A robot's head nods on one servo and turns on another, and one piece links the two, 20 a year. Take the nod axis as datum, x along it, y forward and z up with the head upright: the nod servo's 20 mm horn faces outward at x 21 with four M3 on a 14 mm circle round a 6 mm pilot 1.5 mm high, and gives up to 2.9 N m, while the turn axis stands upright at y −21, with an identical horn facing down at z 31, just above a 25 × 37 × 7 bearing that lies at z 23 to 30, flush with the head's underside. The neck's top lies below and in front of the turn axis: 40 mm wide, it slopes down to the rear at 29°, 14.9 mm from the nod axis, and its rounded front corner reaches 17.5 mm from that axis. It must stay clear through 40° of forward nod, and the head weighs about 0.4 kg.

The two horns face at right angles, so the yoke is an angle: an upright cheek on the nod horn and a level shelf under the turn horn. The cheek is 6.5 mm thick. At 2.9 N m each M3 carries 2,900/(4 × 7) = 104 N, about 7 MPa on the 5 mm of PLA under its head.

The shelf is 10 mm thick. A spigot rises from it to z 31, where it meets the horn. At 24.8 mm across it leaves 0.1 mm for epoxy inside the bearing, and a shoulder at z 23 carries the inner ring. The head's weight so goes into the bearing, and the turn servo mainly turns. Its screws come up from below in deep wells.

The shelf's lower front corner is cut away to clear the neck. The piece prints with the cheek on the bed, so the shelf rises from it as a wall.

The part in CadQuery (millimetres):

```python
"""Nod yoke."""

import math
import cadquery as cq

TURN_AXIS = (0, -21, 23)  # from the nod axis to the underside of the head housing
PLAY = 0.2
BOND = 0.1  # epoxy between a bearing's ring and its seat, each side: a print holds no press fit
SERVO_H = 35
HORN_H = 3.5
HORN_PCD = 14
HORN_PILOT = 6
HORN_GAP = 0.5
HEAD_BEARING = (25, 37, 7)
HEAD = 5.5 + 2 * 0.35  # well for an M3 socket head
CLEARANCE = 3.4

_, y, z = TURN_AXIS
face, r = SERVO_H / 2 + HORN_H, HEAD_BEARING[0] / 2 - BOND
length = 8
grip = length + HORN_GAP - HORN_H
pitch = HORN_PCD / math.sqrt(2)

base = (
    cq.Workplane("XY", origin=(0, 0, z - 11))
    .polyline([(-16, y - 16), (10, y - 16), (face + 2, y - 10), (face + 2, y + 16), (-16, y + 16)])
    .close()
    .extrude(10)
    .edges("|Z and (<X or <Y)")
    .fillet(15)
)

# clears the top of the neck
neck = (
    cq.Workplane("YZ")
    .polyline([(y + 6, z - 11), (y + 16, z - 4.5), (y + 16, z - 11)])
    .close()
    .extrude(100, both=True)
)

arm = (
    cq.Workplane("YZ", origin=(face, 0, 0))
    .polyline([(13, -13), (-9, -13), (y - 10, z - 11), (y - 10, z - 1), (y + 16, z - 1), (13, 8)])
    .close()
    .extrude(6.5)
    .edges("|X and >Y and (not <Z)")
    .fillet(8)
    .edges("|X and <Z")
    .fillet(12)
)

spigot = (
    cq.Workplane("XZ", origin=TURN_AXIS)
    .polyline([(0, 8), (r - 0.5, 8), (r, 7.5), (r, 0), (r + 1.5, 0), (r + 1.5, -2), (0, -2)])
    .close()
    .revolve(360, (0, 0), (0, 1))
)

# Mates with the servo's disc horn: four screws round its pilot.
nod_pilot = cq.Workplane("YZ", origin=(face, 0, 0)).circle((HORN_PILOT + PLAY) / 2).extrude(2)
turn_pilot = cq.Workplane("XY", origin=(0, y, z + 8)).circle((HORN_PILOT + PLAY) / 2).extrude(-2)

nod_screws = cq.Workplane("YZ", origin=(face + 6.5, 0, 0))
turn_screws = cq.Workplane(cq.Plane(origin=(0, y, z - 11), xDir=(1, 0, 0), normal=(0, 0, -1)))

result = (
    base.cut(neck)
    .union(arm)
    .union(spigot)
    .cut(nod_pilot)
    .cut(turn_pilot)
    .copyWorkplane(nod_screws)
    .rarray(pitch, pitch, 2, 2)
    .cboreHole(CLEARANCE, HEAD, 6.5 - grip)
    .copyWorkplane(turn_screws)
    .rarray(pitch, pitch, 2, 2)
    .cboreHole(CLEARANCE, HEAD, 19 - grip)
)
```
